Robot leads rise through a rectangular cast well at the rear of the column. The well's mouth needs a lid that turns most of them into a conduit and keeps chips out. Coordinates are from the base axis at floor level, x forward.

- The well is 98 mm long, from x = −248 to −150, and 156 mm wide, centred on y = 0. Its top is machined at z = 422.
- Behind the well the casting is at z = 397.
- In the rear face there is one M5 thread, at y = 0, z = 408.
- Other leads leave through the front face, by a grommet 39 mm across at y = 36, z = 395. They must stay free.
- The conduit leaves upward through an M40 gland at x = −208, y = −42. The gland's thread, which takes its nut under the lid, is 12 mm long.
- It must come off with one tool for access to the leads.

200 are needed a year.

With a single thread to hold it, the lid has to locate itself. I cut it from 3 mm S235 and bend all four sides down. The front and rear flanges slip over the outside of the well and stop it moving in x. The well's faces are left as cast, which can vary by a millimetre or more, so flanges 98 mm apart inside, exactly its length, couldn't be relied on to go on. They stand 100 mm apart, with the 2 mm of play at the front; the screw draws the rear one against the well. The side flanges end at z = 422 and stand on the machined top, so they set the height. One M5 screw in the rear flange then holds the lid.

The top is at z = 442, which leaves 17 mm between its underside and the well's mouth, enough for the gland's 12 mm. A 40.5 mm hole takes the gland.

The rear flange reaches down to z = 399, past the screw and 2 mm clear of the casting. The front one is as deep over most of its width, but beside the grommet it ends at z = 418. The grommet's edge is at 414.5, so the leads there come out freely.

Flanges no longer than their bends would leave each corner open to chips, 5.7 mm wide and 17 mm high above the well's mouth. So the flat parts of the front and rear flanges run out to y = ±78, and those of the side flanges to within 0.5 mm of them. The hole left between the bends at each corner, about 6 mm across, is welded shut before painting. The gap in front of the well, 2 mm and up to 4 mm at its rounded corners, opens downward behind the flange and, below the well's mouth, sideways at the flange's ends; a chip would have to rise to get in.

CAD program (CadQuery, mm):

```python
"""Cable hood."""

import math
import cadquery as cq

WELL_REAR, WELL_FRONT, WELL_HALF, WELL_TOP = -248, -150, 78, 422
HOOD_SCREW_Z = 408

GLAND_THREAD = 40
HOOD_TOP, HOOD_THICK, HOOD_GLAND = 442, 3, (-208, -42)
# Play in front of the cast well, the gap between two flanges at a corner, and how far each bend ends from the top's corner; the hole left there is welded shut
HOOD_PLAY, HOOD_GAP, HOOD_NOTCH = 2, 0.5, 1
HOOD_X, HOOD_Y, HOOD_DROP = (WELL_REAR + HOOD_THICK, WELL_FRONT + HOOD_PLAY - HOOD_THICK), WELL_HALF - 2 * HOOD_THICK, HOOD_TOP - 2 * HOOD_THICK
HOOD_HALF = HOOD_Y - HOOD_NOTCH
HOOD_LENGTH, HOOD_MIDDLE = HOOD_X[1] - HOOD_X[0], (HOOD_X[0] + HOOD_X[1]) / 2


def bend(workplane, edge, way, length):
    """A quarter bend down from the top's edge, on an inside radius of one thickness."""
    inner, outer = HOOD_THICK, 2 * HOOD_THICK
    c = math.sqrt(0.5)
    return (
        workplane.moveTo(edge, HOOD_DROP + inner)
        .lineTo(edge, HOOD_DROP + outer)
        .threePointArc((edge + way * outer * c, HOOD_DROP + outer * c), (edge + way * outer, HOOD_DROP))
        .lineTo(edge + way * inner, HOOD_DROP)
        .threePointArc((edge + way * inner * c, HOOD_DROP + inner * c), (edge, HOOD_DROP + inner))
        .close()
        .extrude(length / 2, both=True)
    )


# Top, with the hole for the cable gland
result = (
    cq.Workplane("XY", origin=(HOOD_MIDDLE, 0, HOOD_TOP - HOOD_THICK))
    .rect(HOOD_LENGTH, 2 * HOOD_Y)
    .extrude(HOOD_THICK)
)
gland = (
    cq.Workplane("XY", origin=(*HOOD_GLAND, HOOD_TOP - HOOD_THICK))
    .circle((GLAND_THREAD + 0.5) / 2)
    .extrude(HOOD_THICK)
)
result = result.cut(gland)

# Side flanges
side_length = HOOD_LENGTH + 2 * (HOOD_THICK - HOOD_GAP)
for way in (-1, 1):
    side = cq.Workplane(
        "XY", origin=(HOOD_MIDDLE, way * (WELL_HALF - HOOD_THICK / 2), WELL_TOP)
    ).rect(side_length, HOOD_THICK).extrude(HOOD_DROP - WELL_TOP)
    side_bend = bend(
        cq.Workplane("YZ", origin=(HOOD_MIDDLE, 0, 0)), way * HOOD_Y, way, HOOD_LENGTH - 2 * HOOD_NOTCH
    )
    result = result.union(side_bend).union(side)

# Rear flange, with its screw hole
rear = (
    cq.Workplane("YZ", origin=(WELL_REAR - HOOD_THICK, 0, HOOD_DROP - 37 / 2))
    .rect(2 * WELL_HALF, 37)
    .extrude(HOOD_THICK)
)
screw = (
    cq.Workplane("YZ", origin=(WELL_REAR - HOOD_THICK, 0, HOOD_SCREW_Z))
    .circle(6 / 2)
    .extrude(HOOD_THICK)
)
result = result.union(bend(cq.Workplane("XZ"), HOOD_X[0], -1, 2 * HOOD_HALF)).union(rear.cut(screw))

# Front flange, cut short on one side
front = (
    cq.Workplane("YZ", origin=(HOOD_X[1] + HOOD_THICK, 0, 0))
    .polyline([
        (y, HOOD_DROP - drop)
        for y, drop in ((-WELL_HALF, 0), (WELL_HALF, 0), (WELL_HALF, 18), (15, 18), (15, 37), (-WELL_HALF, 37))
    ])
    .close()
    .extrude(HOOD_THICK)
)
result = result.union(bend(cq.Workplane("XZ"), HOOD_X[1], 1, 2 * HOOD_HALF)).union(front)
```
